- Upper body of a toy spider: hides drive and boards, and carries eyes and fangs. 200,000 a year.
- Datum: floor, midline; y runs to the tail.
- Meets the lower body at z 13, where the abdomen is 49.5 mm wide at y 37.
- Eye beads, up to 3.4 mm wide, pass up through the brow in rows from (±6.9, −6.5). LEDs inside, between the two rows, light them.
- The lower body has sockets 3.8 mm wide at (±5.3, −10.6) and (±16.2, 48), with seats for 1.7 x 5 mm screws from below at z 7.6 and 14.5. Each socket's floor is 1.2 mm above its seat.
- Swinging legs need the flanks open from y −8.6 to 15.5 up to z 18.2, and from y 10 to 19.3 up to z 19.6.
- A 5 mm receiver lens stands at y 28, top at z 38.
- Fang pegs, 2.4 x 2.7 mm, enter rearward at (±6.9, −18.6, 13).
- It must hold down a leg keeper (tops z 20.5, at y −2.4 and 8) and a switch (top z 8.3, at −18, 35), clear of its terminals, which are 0.8 mm wide on x −18 and rise to z 10.3.
- Loads: 50 N from a hand on the back, 15 N on a fang or the switch.

A domed skin suits the 50 N hand load, and ABS moulds it with its details in one shot. The wall is 1.4 mm; decorative grooves 0.3 mm deep leave 1.1 mm.

I part the mould at z 13. The leg windows run down to that edge, so the core forms them without slides. The fang seats lie on the same plane, half in this piece.

Four 3.6 mm bosses drop into the 3.8 mm sockets, which locate the shell sideways. A 5 mm screw passes 1.2 mm of seat and grips 3.8 mm of boss.

Inside, two posts end at z 20.7, 0.2 mm over the leg keeper, and a rib ends 0.15 mm over the switch. Both parts are thus held by closing the shell, with no screws of their own. The lens hole is 5.3 mm wide at its narrow end, so the receiver passes through without touching. Strength under the hand needs a press test.

The part in CadQuery (millimetres):

```python
"""Shell."""

import math
import cadquery as cq

WALL = 1.4
FLOOR = 1.2
DRAFT = 1.0
PLAY = 0.2  # between moulded pieces that pass each other
GLUE_GAP = 0.06
GATE_ROOM = 0.5  # left free over a gate, for what stands of it once it is cut
PILOT_D = 1.35
BOSS_D = 3.6
BELLY_Z = 3.6
SEAM_Z = 13
FLOOR_Z = BELLY_Z + FLOOR
ABDOMEN_AT, ABDOMEN = (0, 37, 9), (25, 27.2, 29.1)  # centre and half axes
HEAD_AT, HEAD = (0, -0.1, 12), (9.2, 15.6, 20.8)
THORAX_PLAN = [(0, -16.3), (4.5, -16.1), (8.2, -14.6), (10, -11), (11.4, -5), (13.3, 4), (15, 12), (15, 18), (10.5, 24), (0, 26)]
THORAX_ROWS = [(13, -16.3, 26, 1), (15.5, -14.9, 25.7, 0.985), (18, -12.4, 25.2, 0.955), (20.7, -8.8, 24.4, 0.9), (23.2, -4.4, 23.2, 0.81),
               (25.3, 0.4, 21.8, 0.67), (26.8, 5.4, 20, 0.47), (27.5, 10, 18, 0.2)]  # height, front, back, share of the width
GROOVE_W, GROOVE_DEPTH = 0.5, 0.3
FLANK_GROOVES = [(-5.8, 14), (-1.2, 14), (4.2, 24)]  # y at the head's side, sweep toward the tail
SPINE_GROOVE = (3.2, 10, 18)  # from the head to the abdomen: x and y of its start, spread
CROWN_GROOVE = [(0, 14), (7.5, 18), (11, 22.7), (14.4, 29), (16.5, 39), (14.8, 48), (9, 55.5), (0, 58.5)]
WINDOW_Y, WINDOW_Z, WINDOW_X = (-8.6, 15.5), (9.5, 18.2), 8
HIND_WINDOW_Y, HIND_WINDOW_Z = (10, 19.3), 19.6  # the shell's notch behind each hind thigh
JAWS = [(2.7, -14.6, (2.0, 4.6, 4.6)), (0, -15.6, (0.9, 2.8, 3.0))]  # x, y, half axes
CHEEK = (5.9, -12.2, (2.0, 2.7, 5.3))  # the knob over each fang's stalk
BROW_HOLE_Y, BROW_HOLE_D, BROW_SINK_D, BROW_SINK_Z = -11.3, 1.4, 2.6, 24.6
DOME_Y = 28
DOME_D = 5
FANG_X, STALK_Y, STALK_D, FANG_PEG_D, FANG_PEG = 6.9, (-13, -18.6), (4.8, 4), 2.4, 2.7
EYE_AT, EYE_SLANT, EYE_LID_H = (6.9, -6.5), 8, 1.2
BEADS = [(0, 3.2, 22.4), (3, 3.4, 24.2), (7.8, 2.4, 26.2)]  # along the strip, diameter, top
SHELL_SCREWS = [(5.3, -10.6, 7.6, 17.5), (16.2, 48, 14.5, 24.8)]  # x, y, head's seat, end of the pilot
PIVOT_Y, PIVOT_PITCH = -5, 5.2
EYE_BOARD_Z = 19.2
STAKE = (2.4, 0.5)
KEEPER_PEGS = [PIVOT_Y + k * PIVOT_PITCH for k in (0.5, 2.5)]
SWITCH_AT = (-18, 35)
SWITCH = (3.7, 8.6, 3.5)
BOARD_T = 0.8


def lean(length, angle=DRAFT):
    return abs(length) * math.tan(math.radians(angle))


def peg(a, b, d, draft=DRAFT):
    """A round boss or core from its root a to its free end b, where it is d across."""
    root = cq.Vector(*a)
    way = cq.Vector(*b) - root
    if not draft:
        return cq.Solid.makeCylinder(d / 2, way.Length, root, way)
    return cq.Solid.makeCone(d / 2 + lean(way.Length, draft), d / 2, way.Length, root, way)


def post(x, y, root, end, d, draft=DRAFT):
    return peg((x, y, root), (x, y, end), d, draft)


def block(xs, ys, root, end, draft=DRAFT):
    """An upright rib or core from the height root to its free end, where it has the sizes xs and ys."""
    (x0, x1), (y0, y1) = sorted(xs), sorted(ys)
    wires = []
    for z, g in ((root, lean(end - root, draft)), (end, 0)):
        corners = [(x0 - g, y0 - g, z), (x1 + g, y0 - g, z), (x1 + g, y1 + g, z), (x0 - g, y1 + g, z)]
        wires.append(cq.Wire.makePolygon([cq.Vector(*p) for p in corners], close=True))
    return cq.Solid.makeLoft(wires, True)


def about(middle, half):
    return middle - half, middle + half


def egg(centre, axes, inset=0):
    """An ellipsoid with its poles along y."""
    ball = cq.Solid.makeSphere(1, cq.Vector(0, 0, 0), cq.Vector(0, 0, 1), -90, 90, 360)
    a, b, c = (v - inset for v in axes)
    return ball.transformGeometry(cq.Matrix([[0, -a, 0, centre[0]], [0, 0, b, centre[1]], [-c, 0, 0, centre[2]], [0, 0, 0, 1]]))


def ring(half, z):
    """A smooth closed outline through points on its left half, which begin and end on the middle line."""
    points = [cq.Vector(x, y, z) for x, y in half[::-1]] + [cq.Vector(-x, y, z) for x, y in half[1:-1]]
    return cq.Wire.assembleEdges([cq.Edge.makeSpline(points, periodic=True, parameters=list(range(len(points) + 1)))])


def thorax_outline(z, front, back, share, inset=0):
    y0, y1 = THORAX_PLAN[0][1], THORAX_PLAN[-1][1]
    plan = [cq.Vector(x * share, front + (y - y0) * (back - front) / (y1 - y0), 0) for x, y in THORAX_PLAN]
    along = [(b - a).normalized() for a, b in zip(plan, plan[2:])]
    inward = [cq.Vector(0, 1, 0), *(cq.Vector(-t.y, t.x, 0) for t in along), cq.Vector(0, -1, 0)]
    return ring([(p.x + n.x * inset, p.y + n.y * inset) for p, n in zip(plan, inward)], z)


def thorax(inset=0):
    """The thorax above the seam; with an inset, the room in it, which runs on below the seam."""
    top = THORAX_ROWS[-1][0]
    half = max(x for x, _ in THORAX_PLAN)
    rows = [(SEAM_Z - 2, THORAX_ROWS[0][1] - 0.6, THORAX_ROWS[0][2] + 0.1, 1.006), *THORAX_ROWS]
    return cq.Solid.makeLoft([thorax_outline(z - inset * max(z - SEAM_Z, 0) / (top - SEAM_Z), front + inset * 1.15, back - inset, share * (1 - inset * 1.2 / half))
                              for z, front, back, share in rows])


def back(inset=0):
    """Abdomen, thorax and head as one body."""
    return egg(ABDOMEN_AT, ABDOMEN, inset).fuse(thorax(inset), egg(HEAD_AT, HEAD, inset))


def above_seam():
    return block((-40, 40), (-30, 80), SEAM_Z, 50, 0)


def face_parts():
    """The upper halves of the jaws and of the fangs' stalks."""
    parts = [egg((side * x, y, SEAM_Z - 0.4), axes) for x, y, axes in JAWS for side in ((1, -1) if x else (1,))]
    parts += [cq.Solid.makeCone(STALK_D[0] / 2, STALK_D[1] / 2, STALK_Y[0] - STALK_Y[1], cq.Vector(side * FANG_X, STALK_Y[0], SEAM_Z), cq.Vector(0, -1, 0))
              for side in (1, -1)]
    return [part.intersect(above_seam()).clean() for part in parts]


def fang_seats():
    return [peg((side * FANG_X, STALK_Y[1] + FANG_PEG + GATE_ROOM, SEAM_Z), (side * FANG_X, STALK_Y[1] - 1, SEAM_Z), FANG_PEG_D + GLUE_GAP, 0) for side in (1, -1)]


def windows(root, end):
    """The long openings in the flanks, through which the legs leave."""
    return [block((side * WINDOW_X, side * 20), WINDOW_Y, root, end, 3) for side in (1, -1)]


def upper_windows():
    hind = [block((side * WINDOW_X, side * 20), HIND_WINDOW_Y, SEAM_Z, HIND_WINDOW_Z, 3) for side in (1, -1)]
    return [*windows(SEAM_Z - 1, WINDOW_Z[1]), *hind]


def turned(x, y, z, angle):
    """A place turned about the upright axis."""
    return cq.Location(cq.Vector(x, y, z), cq.Vector(0, 0, 1), angle)


def eye_place(side):
    return turned(side * EYE_AT[0], EYE_AT[1], WINDOW_Z[1], -side * EYE_SLANT)


def beads(grow):
    """The two front beads stand on one foot, the third apart."""
    foot = block(about(0, BEADS[0][1] / 2 - 0.15 + grow), (BEADS[0][0], BEADS[1][0]), 0, BEADS[0][2] - 1.2 + grow - WINDOW_Z[1], 0.5)
    row = cq.Workplane(obj=foot)
    for along, d, top in BEADS:
        height = top + grow - WINDOW_Z[1]
        bead = post(0, along, 0, height, d + 2 * (grow - lean(height, 0.5)), 0.5)
        row = row.union(cq.Workplane(obj=bead).edges(">Z").fillet(0.45 * d + grow))
    return row


def eye_sockets():
    return [solid.moved(eye_place(side)) for side in (1, -1) for solid in beads(GLUE_GAP / 2).solids().vals()]


def eye_lids():
    # Under the front beads the shell ends in a land, not in a feather edge
    return [block((side * 0.9, side * 3), (-0.9, BEADS[1][0] + 0.9), 20, EYE_LID_H, 0.6).moved(eye_place(side)) for side in (1, -1)]


def eye_flange(grow, height):
    width = BEADS[1][1] + 0.4 + 2 * grow
    front = cq.Workplane(cq.Plane((0, 0, 0), (0, 1, 0), (0, 0, 1))).circle(BEADS[0][1] / 2 + 0.1 + grow).extrude(height)
    return (
        cq.Workplane("XY")
        .center(0, (BEADS[-1][0] + 1.2) / 2)
        .slot2D(BEADS[-1][0] - 1.2 + width, width, 90)
        .extrude(height)
        .union(front)
    )


def eye_room(side):
    """The way up to an eye strip's seat."""
    return eye_flange(0.1, SEAM_Z - WINDOW_Z[1]).val().moved(eye_place(side))


def eye_seat(side):
    """Half a slot, widening upward."""
    length = BEADS[-1][0]
    wires = []
    for z in (0, 10):
        r = BEADS[1][1] / 2 + 1 + lean(z)
        x = 0.4 - lean(z)  # open toward the LEDs
        reach = math.sqrt(r**2 - x**2)
        mid = r * math.sqrt(0.5)
        wires.append(
            cq.Workplane("XY", origin=(0, 0, z))
            .moveTo(side * x, -reach)
            .threePointArc((side * mid, -mid), (side * r, 0))
            .lineTo(side * r, length)
            .threePointArc((side * mid, length + mid), (side * x, length + reach))
            .close()
            .val()
        )
    return cq.Solid.makeLoft(wires).moved(eye_place(side))


def dome_hole():
    return post(0, DOME_Y, 40, 32, DOME_D + 0.3, 0.6)


def shell_screws():
    return [(side * x, y, seat, end) for x, y, seat, end in SHELL_SCREWS for side in (1, -1)]


def grooves():
    outer = ring(CROWN_GROOVE, 24)
    inner = ring([(max(x - GROOVE_W, 0), y + GROOVE_W * (ABDOMEN_AT[1] - y) / 20) for x, y in CROWN_GROOVE], 24)
    crown = cq.Solid.extrudeLinear(outer, [inner], cq.Vector(0, 0, 12))
    crown = crown.cut(egg(ABDOMEN_AT, ABDOMEN, GROOVE_DEPTH), thorax()).clean()

    cuts = []
    for side in (1, -1):
        for y, sweep_back in FLANK_GROOVES:
            cuts.append(block((0, 12), about(0, GROOVE_W / 2), WINDOW_Z[1] - 1, 31, 0).moved(turned(side * 6, y, 0, 90 - side * (90 - sweep_back))))
        x, y, spread = SPINE_GROOVE
        cuts.append(block(about(0, GROOVE_W / 2), (0, 10), 24, 31, 0).moved(turned(side * x, y, 0, -side * spread)))
    flanks = cuts[0].fuse(*cuts[1:]).clean()
    flanks = flanks.cut(thorax(GROOVE_DEPTH), egg(HEAD_AT, HEAD, -0.2), egg(ABDOMEN_AT, ABDOMEN, -0.2)).clean()
    return [*crown.Solids(), *flanks.Solids()]


def make_inside():
    """Screw bosses, the eyes' seats, two posts over the leg keeper and a rib over the power switch."""
    parts = [post(x, y, 34, seat + FLOOR, BOSS_D, 0.5) for x, y, seat, _ in shell_screws()]
    parts += [eye_seat(side) for side in (1, -1)]
    parts += [post(0, y, 34, EYE_BOARD_Z + BOARD_T + STAKE[1] + PLAY, 1.6, 0.6) for y in KEEPER_PEGS]
    parts.append(post(0, BROW_HOLE_Y, 30, BROW_SINK_Z - 2, BROW_SINK_D + 1.8))
    parts.append(block((SWITCH_AT[0] - 4.8, SWITCH_AT[0] - 0.7), about(SWITCH_AT[1], 0.5), 28, FLOOR_Z + SWITCH[2] + 0.15, 0.6))
    room = back(WALL / 2).fuse(block((-21, 21), (-14, 60), 5, SEAM_Z + 0.5, 0))
    return parts[0].fuse(*parts[1:]).clean().intersect(room).clean()


def make_shell():
    shell = back().intersect(above_seam()).clean()
    shell = shell.cut(*grooves()).clean()
    shell = shell.fuse(*face_parts()).clean()
    cheeks = [egg((side * CHEEK[0], CHEEK[1], SEAM_Z - 0.4), CHEEK[2]).intersect(above_seam()).clean() for side in (1, -1)]
    shell = shell.fuse(*cheeks).clean()
    shell = shell.cut(back(WALL)).clean()
    shell = shell.fuse(*make_inside().Solids()).clean()
    shell = shell.cut(*upper_windows(), *fang_seats()).clean()
    shell = shell.cut(*eye_sockets(), *eye_lids(), eye_room(1), eye_room(-1)).clean()
    shell = shell.cut(dome_hole()).clean()
    shell = shell.cut(post(0, BROW_HOLE_Y, 30, 20, BROW_HOLE_D), post(0, BROW_HOLE_Y, 30, BROW_SINK_Z, BROW_SINK_D, 3)).clean()
    shell = shell.cut(*[post(x, y, seat, end, PILOT_D - 0.1, 0.5) for x, y, seat, end in shell_screws()]).clean()
    return cq.Workplane(obj=shell)


result = make_shell()
```
